This cross pin locks a folding drone arm. It slides sideways, square to its own length, in two slots 5.0 mm wide. The slots pass through two cheeks whose outer faces are 29 mm apart and whose inner faces are about 21 mm apart. Between them the arm's tail bears on the pin in two places, 6 to 9.5 mm either side of the middle, on a shallow ramp. A hard landing presses there with 200 N in all, and the slots' roofs hold the pin against it. A coil spring, 4 mm outside, pushes on the pin's middle with 5 to 8.5 N. A finger knob goes on each end, held by an M2.5 screw that reaches 4 mm into the pin, and the knobs must not rub on the cheeks. It gets a film of grease and works outdoors. We need 1,200 a year.

The pin has to slide freely, resist wear on the ramp and not bend. At 4.88 mm it has 0.12 mm of play in its slots. Half the load, 100 N, acts about 4.8 mm from the middle of each cheek, so bending is 480 N mm. At the thinnest place, 4.4 mm across, that is 57 MPa.

Aluminium would carry this, but its surface would suffer on the ramp. I turn the pin from 42CrMo4 in its quenched and tempered state and nickel-plate it against rust.

The thin place is a groove 5 mm wide at the middle, where the spring's end sits and stays centred. The pin is 29.4 mm long, so each knob stands 0.2 mm off its cheek. Both ends are tapped M2.5, 5 mm deep, a millimetre more than the screw needs, and chamfered by 0.3 mm.

The part in CadQuery (millimetres):

```python
"""Lock pin."""

from math import radians, tan
import cadquery as cq

PITCH = {2: 0.4, 2.5: 0.45, 3: 0.5, 5: 0.8}
TAP_DRILL = {2: 1.6, 2.5: 2.05, 3: 2.5, 5: 4.2}
DRILL_POINT = 118
RUN_OUT = 2  # pitches of plain hole under a blind thread
LEAD_IN = 0.3
ROOT_W = 29
LOCK_D = 5
LOCK_PLAY = 0.12
LOCK_L, LOCK_THREAD = ROOT_W + 0.4, 5
LOCK_NECK_D, LOCK_NECK_W = 4.4, 5  # the spring's seat


def revolved(corners):
    """A solid about z from corners (radius, z)."""
    return cq.Workplane("XZ").polyline(corners).close().revolve(360, (0, 0, 0), (0, 1, 0))


def drill_depth(size, thread):
    return thread + RUN_OUT * PITCH[size]


def tapped(size, thread):
    """A blind tapped hole, going down from z = 0."""
    core, depth = TAP_DRILL[size] / 2, drill_depth(size, thread)
    point = core / tan(radians(DRILL_POINT / 2))
    return revolved([(0, 0), (size / 2, 0), (size / 2, -thread), (core, -thread), (core, -depth), (0, -depth - point)])


neck = (
    cq.Workplane("XY", origin=(0, 0, -LOCK_NECK_W / 2))
    .circle(LOCK_D)
    .circle(LOCK_NECK_D / 2)
    .extrude(LOCK_NECK_W)
)
hole = tapped(2.5, LOCK_THREAD).translate((0, 0, LOCK_L / 2))

pin = (
    cq.Workplane("XY")
    .cylinder(LOCK_L, (LOCK_D - LOCK_PLAY) / 2)
    .faces("|Z")
    .edges()
    .chamfer(LEAD_IN)
    .cut(neck)
    .cut(hole)
    .cut(hole.mirror("XY"))
)

result = pin
```
